- Top cover of the tail on a foam toy quadcopter. It houses half of a water tank that the user fills from above.
- Datum: disc centre, +x to the nose, z = 0 at the rim's seam, +z to the top in flight.
- Matching shell below: outline from x = −89.5 to −115.3, y = ±59.8, rear wall at x = −111. Screw seats for 1.4 × 5 mm screws, with a 1 mm floor between head and post, have their upper faces at z = −6.5 at (−104.2, ±10.7) and at z = −5 at (−106.3, ±40.2).
- At the outer pair the post passes a 3.3 mm eye in a rim lug, which fills z = 0.4 to 1.6, and a 3.4 mm hole in the foam beneath. Lug and foam are to be clamped.
- Tank: along x, radius 7.5 mm, from the rear wall to x = −96, with a flange of radius 8.8 mm just inside the wall and a neck of radius 8.1 mm through it. Two 2 mm pins enter the wall at y = ±12.5.
- Filler 4 mm wide at x = −105, air hole at x = −100.7. The filler's plug needs an anchor hole at x = −97.4.
- One per craft, 100,000 a year.

Most of this cover only has to lie flat over foam and rim, so it is a tray 2.4 mm high with a 0.7 mm skin, injection moulded in PP. The tray's roof lies 0.1 mm above the rim lugs and backs them when the two shells squeeze the foam.

The tank is taller than the tray. A barrel hood of radius 9.7 mm rises over it and clears the tank's flange by 0.2 mm. In the rear wall the shell has its half of the neck's 16.4 mm hole and of the two pin holes.

Four 3.2 mm posts reach down to the other shell's screw seats. The outer two pass through the lugs' eyes, so that a pull on the tail goes into the hard rim.

The hood's crown has a 6.4 mm opening over the filler, a slot that runs on over the air hole, and a 2 mm hole for the plug's anchor.

CAD program (build123d, mm):

```python
"""Upper tail shell."""

from math import cos, radians, sin
from build123d import *

CUT, KEEP = Mode.SUBTRACT, Mode.INTERSECT
SIDES = (1, -1)
THIN_SKIN = 0.7
DRAFT, FINE_DRAFT = 1, 0.6
PILOT_D = 1.1
CLEAR_D = 1.5
POST_D = 3.2
PILOT_DEPTH = 4.8
DISC_R = 125
ARC_FROM = 16.5
ARC_TO = 150
EARS = (22.9, 66.6, 111.9, 146.5)
EAR_PITCH_R = 113.3
UPPER_EAR_R = 2.1
UPPER_IN_R = 118
LUG_EYE_D = 6.4
TAIL_FRONT = -89.5
TAIL_REAR = -111
TAIL_FLAT = 29
TAIL_EDGE = [(TAIL_FRONT, 10), (-91.8, 29), (-97.5, 48), (-101.1, 54.3), (-106.2, 59.8), (-111.2, 51), (-115.3, 41.7), (-112.1, 35.7), (TAIL_REAR, TAIL_FLAT)]
TAIL_SCREWS = [(x, s * y) for x, y in ((-104.2, 10.7), (-106.3, 40.2)) for s in SIDES]
TAIL_JOINT = 5
TAIL_RISE = 1.5
LUG_Y = 12.5
TANK_R = 7.5
TANK_NECK_R = 8.1
FILLER_Z = -6
FILLER_D = 4
AIR_HOLE_Z = -10.3
TETHER_Z = -13.6
TETHER_D = 2
TRAY_H, TANK_HOOD = 2.4, (9.7, 9.7, TAIL_REAR, -94.5)  # upper shells: the tray's height; a hood's radius, crown and ends
NOSE_SEAM = 3
NOSE_SCREWS = [(108.2, s * 21.3) for s in SIDES]


def polar(r, angle):
    return r * cos(radians(angle)), r * sin(radians(angle))


def rect(x0, x1, y0, y1, r=0):
    with BuildSketch() as plan:
        with Locations(((x0 + x1) / 2, (y0 + y1) / 2)):
            if r:
                RectangleRounded(abs(x1 - x0), abs(y1 - y0), r)
            else:
                Rectangle(abs(x1 - x0), abs(y1 - y0))
    return plan.sketch


def discs(d, *centres):
    with BuildSketch() as plan:
        with Locations(*(centres or [(0, 0)])):
            Circle(d / 2)
    return plan.sketch


def polygon(points):
    with BuildSketch() as plan:
        with BuildLine():
            Polyline(*points, close=True)
        make_face()
    return plan.sketch


def both_sides(plan):
    return [plan, plan.mirror(Plane.XZ)]


def drafted(plans, z0, z1, draft=DRAFT):
    """The plans raised from height z0 to z1; they narrow toward z1 by the draft."""
    faces = [f if f.normal_at().Z > 0 else -f for plan in (plans if isinstance(plans, list) else [plans]) for f in plan.faces()]
    solids = [extrude(f, amount=abs(z1 - z0), taper=draft, mode=Mode.PRIVATE).solid() for f in faces]
    return [(s if (s.center().Z > 0) == (z1 > z0) else s.mirror(Plane.XY)).moved(Pos(0, 0, z0)) for s in solids]


def raise_plan(plans, z0, z1, draft=DRAFT, mode=Mode.ADD):
    add(drafted(plans, z0, z1, draft), mode=mode)


def along_x(d, x0, x1, y, z):
    return Solid.make_cylinder(d / 2, x1 - x0, Plane((x0, y, z), z_dir=(1, 0, 0)))


def screw_posts(places, foot, end):
    """Posts with pilot holes and a lead-in."""
    way = 1 if foot > end else -1
    raise_plan(discs(POST_D, *places), foot, end, FINE_DRAFT)
    raise_plan(discs(PILOT_D, *places), end, end + way * PILOT_DEPTH, FINE_DRAFT, CUT)
    raise_plan(discs(CLEAR_D, *places), end, end + way * 0.3, 35, CUT)


def shell_plan(edge, inset=0):
    """A symmetric outline of four arcs a side."""
    with BuildSketch() as plan:
        with BuildLine():
            for s in SIDES:
                for k in range(0, len(edge) - 1, 2):
                    ThreePointArc(*[(x, s * y) for x, y in edge[k:k + 3]])
            for x, y in (edge[0], edge[-1]):
                Line((x, y), (x, -y))
        make_face()
        if inset:
            offset(amount=-inset, kind=Kind.INTERSECTION)
    return plan.sketch


def tray_body(edge, seam, hood, inset=0):
    """An outline under a low, flat roof with a barrel hood in its middle."""
    r, crown, x0, x1 = hood
    with BuildPart() as body:
        add(along_x(2 * (r - inset), x0 - 1, x1 + 1, 0, crown - r))
        raise_plan(rect(x0 + inset, x1 - inset, -r - 1, r + 1), seam, crown + 1, DRAFT, KEEP)
        raise_plan(discs(2 * DISC_R), seam, TRAY_H - inset, 0)
        raise_plan(shell_plan(edge, inset), seam, crown + 1, DRAFT, KEEP)
    return body.part


def grown(plan, amount):
    with BuildSketch() as wider:
        add(plan)
        offset(amount=amount)
    return wider.sketch


def lug_plans(grow=0):
    """The lugs that carry an upper arc on from its end ears, with eyes round the posts of nose and tail."""
    ends = [(EARS[0], ARC_FROM + 1.5, NOSE_SCREWS[0]), (EARS[-1], ARC_TO - 1.5, TAIL_SCREWS[2])]
    corners = [[polar(EAR_PITCH_R, ear), polar(UPPER_IN_R, ear), polar(UPPER_IN_R + 0.2, end), post] for ear, end, post in ends]
    return [grown(polygon(lug), UPPER_EAR_R + 0.1 + grow) + discs(LUG_EYE_D + 2 * grow, lug[-1]) for lug in corners]


def lug_notches():
    """Where the lugs pass through the walls of an upper shell."""
    return drafted([plan for lug in lug_plans(0.2) for plan in both_sides(lug)], -NOSE_SEAM, TRAY_H - THIN_SKIN, 0)


def tank_seat():
    """The holes in the tail's rear wall for the tank's neck and the nozzle's pins."""
    return [along_x(d, TAIL_REAR - 1, TAIL_REAR + 1.7, y, 0) for d, y in ((2 * TANK_NECK_R + 0.2, 0), (2.2, LUG_Y), (2.2, -LUG_Y))]


filler, air_hole, tether = (TAIL_REAR - z for z in (FILLER_Z, AIR_HOLE_Z, TETHER_Z))
with BuildPart() as shell:
    add(tray_body(TAIL_EDGE, 0, TANK_HOOD))
    add(tray_body(TAIL_EDGE, 0, TANK_HOOD, THIN_SKIN), mode=CUT)
    add(tank_seat() + lug_notches(), mode=CUT)
    screw_posts(TAIL_SCREWS[:2], TRAY_H - 0.3, -TAIL_JOINT - TAIL_RISE)
    screw_posts(TAIL_SCREWS[2:], TRAY_H - 0.3, -TAIL_JOINT)
    raise_plan([discs(FILLER_D + 2.4, (filler, 0)), rect(filler, air_hole + 1, -1.2, 1.2, 1), discs(TETHER_D, (tether, 0))], TANK_R, TANK_HOOD[1], 0, CUT)

result = shell.part
```
